In a dental mill, a frame with the work disc tilts between two supports. The left one has no drive, so it also stores tools and a length sensor.

Datum: base top under the crossing axes; x right, y rearward, z up, mm.
- Base: M4 screws from below at (-115, -42), (-115, 46); 4 mm pin at (-118, 3).
- Frame's pivot: pressed shank, 8 across, 10 long, at y 0, z 75, entering at x -100.
- Five tool pockets in a row along y, pitch 17, middle one at y 0: flanges 15 across, 3 high, held by a plate with M2.5 screws.
- Tools hang up to 55 below z 87; shanks 4 mm, kept upright.
- Sensor at y 57.5: M3 x 25 hexagon screw from below, in 6 mm bushes; wire to the base's rear edge.
- Sheet cover over the wire, on the rear face: M3 screws at (x, z) = (-104.5, 5), (-123, 25), (-110, 77).
- The mill probes two 10 mm holes on top.
- 30 N on the pivot, 20 N on a pocket; dust.
- 1,000 a year.

One block does three jobs, so its holes must keep out of each other's way. It is milled from 6061-T6, 30 x 122 x 85 mm.

The pivot's bore is 12 mm deep and points straight at the middle tool's guide. The pocket row therefore stands 5 mm outside the block's middle. That leaves 6 mm of metal between this bore and the tool's guide; on the middle line it would be 1 mm.

Each guide is 4.1 mm wide and 19 mm long. Below it, a window of 89 x 50 mm lets the tools hang: a 55 mm tool ends 19 mm above the window's sill. The flange recesses leave 2 mm between them.

A recess in the rear face is 33 mm high, so the sensor's screw, 27 mm with its head, can be brought in from behind and pushed up. A 6 mm groove leads the wire down from it.

The front has two M4 threads and a notch in its outer top corner.

The part in build123d (millimetres):

```python
"""Left support."""

from build123d import *

PRESS = 0.02
DOWEL_D = 4
DOWEL_HOLE = 8
TAPPED = {2.5: 7.5, 3: 7, 4: 11}  # usual depth of a blind tapped hole
DATUM_D, DATUM_H = 10, 4.5
BASE_X = (-130, 171)
BASE_Y = (-57, 65)
LEFT_BOLTS = [(-115, -42), (-115, 46)]
LEFT_DOWEL = (-118, 3)
AXIS_Z = 75
LEFT_X, LEFT_H = (BASE_X[0], -100), 85
WINDOW_Y, WINDOW_Z, WINDOW_R = (-41, 48), (13, 63), 7
NOTCH, NOTCH_Z, NOTCH_R = [(-123, -47), (-140, -47), (-140, -73), (-103, -73), (-103, -57), (-114, -57)], 56, 7
FRONT_TAPS = [(-106, 43.5), (-106, 72)]
LEFT_DATUMS = [(-106, -51), (-106, 58.5)]
LUG_X, LUG_Z, LUG_DEPTH, LUG_R = (-128, -103), (37, 70), 14, 2.5  # room for the sensor's lug
GROOVE_X, GROOVE_W, GROOVE_H = -115, 6, 5
WIRE_COVER_SCREWS = [(-104.5, 5), (-123, 25), (-110, 77)]
WIRE_COVER_TAPPED = 12
POCKET_X, POCKET_PITCH, POCKETS = -120, 17, 5
POCKET_AT = [(POCKET_X, (k - (POCKETS - 1) / 2) * POCKET_PITCH) for k in range(POCKETS)]
RIM_D = 15
RIM_H = 3
TOOL_HOLE = 4.1  # long guide under each pocket, which keeps the shank upright
PLATE_SCREWS = [(side * 6.5, k * POCKET_PITCH) for side, row in ((-1, (-2.5, -0.5, 1.5, 2.5)), (1, (-2.5, -1.5, 0.5, 2.5))) for k in row]
SENSOR_AT = (POCKET_X, 57.5)
BUSH_D = 6
JOURNAL_D = 8
SHANK_SEAT = 12


def span(u, v, radius=0):
    """A rectangle between two pairs of limits."""
    width, height = abs(u[1] - u[0]), abs(v[1] - v[0])
    with BuildSketch(mode=Mode.PRIVATE) as sketch, Locations((sum(u) / 2, sum(v) / 2)):
        RectangleRounded(width, height, radius) if radius else Rectangle(width, height)
    return sketch.sketch


def pad(plane, face, height):
    extrude(plane * face, height, dir=plane.z_dir)


def pocket(plane, face, depth):
    extrude(plane * face, depth, dir=-plane.z_dir, mode=Mode.SUBTRACT)


def holes(plane, points, d, depth):
    """Holes into a plane, against its normal; along it if depth is negative."""
    with Locations(*[plane.location * Pos(*p, -depth / 2) for p in points]):
        Cylinder(d / 2, abs(depth), mode=Mode.SUBTRACT)


def across_x(x):
    return Plane.YZ.offset(x)


def across_y(y):
    """The plane at y, seen from the front."""
    return Plane.XZ.offset(-y)


def level(z):
    return Plane.XY.offset(z)


def notch():
    with BuildSketch(mode=Mode.PRIVATE) as sketch:
        Polygon(*NOTCH, align=None)
        fillet(sketch.vertices(), NOTCH_R)
    return sketch.sketch


def groove():
    return span((GROOVE_X - GROOVE_W / 2, GROOVE_X + GROOVE_W / 2), (-GROOVE_W, LUG_Z[0] + GROOVE_W), GROOVE_W / 2 - 0.5)


top, inner, rear = level(LEFT_H), across_x(LEFT_X[1]), across_y(BASE_Y[1])
with BuildPart() as support:
    pad(Plane.XY, span(LEFT_X, BASE_Y), LEFT_H)
    pocket(inner, span(WINDOW_Y, WINDOW_Z, WINDOW_R), LEFT_X[1] - LEFT_X[0])
    pocket(top, notch(), LEFT_H - NOTCH_Z)
    holes(top, POCKET_AT, RIM_D, RIM_H)
    holes(top, POCKET_AT, TOOL_HOLE, LEFT_H - WINDOW_Z[1] + WINDOW_R)
    holes(top, [(POCKET_X + x, y) for x, y in PLATE_SCREWS], 2.5, TAPPED[2.5])
    holes(top, LEFT_DATUMS, DATUM_D, DATUM_H)
    holes(top, [SENSOR_AT], BUSH_D, LEFT_H - LUG_Z[1])
    holes(inner, [(0, AXIS_Z)], JOURNAL_D, SHANK_SEAT)
    holes(across_y(BASE_Y[0]), FRONT_TAPS, 4, TAPPED[4])
    pocket(rear, span(LUG_X, LUG_Z, LUG_R), -LUG_DEPTH)
    pocket(rear, groove(), -GROOVE_H)
    holes(rear, WIRE_COVER_SCREWS, 3, -WIRE_COVER_TAPPED)
    holes(Plane.XY, LEFT_BOLTS, 4, -TAPPED[4])
    holes(Plane.XY, [LEFT_DOWEL], DOWEL_D - PRESS, -DOWEL_HOLE)

result = support.part
```
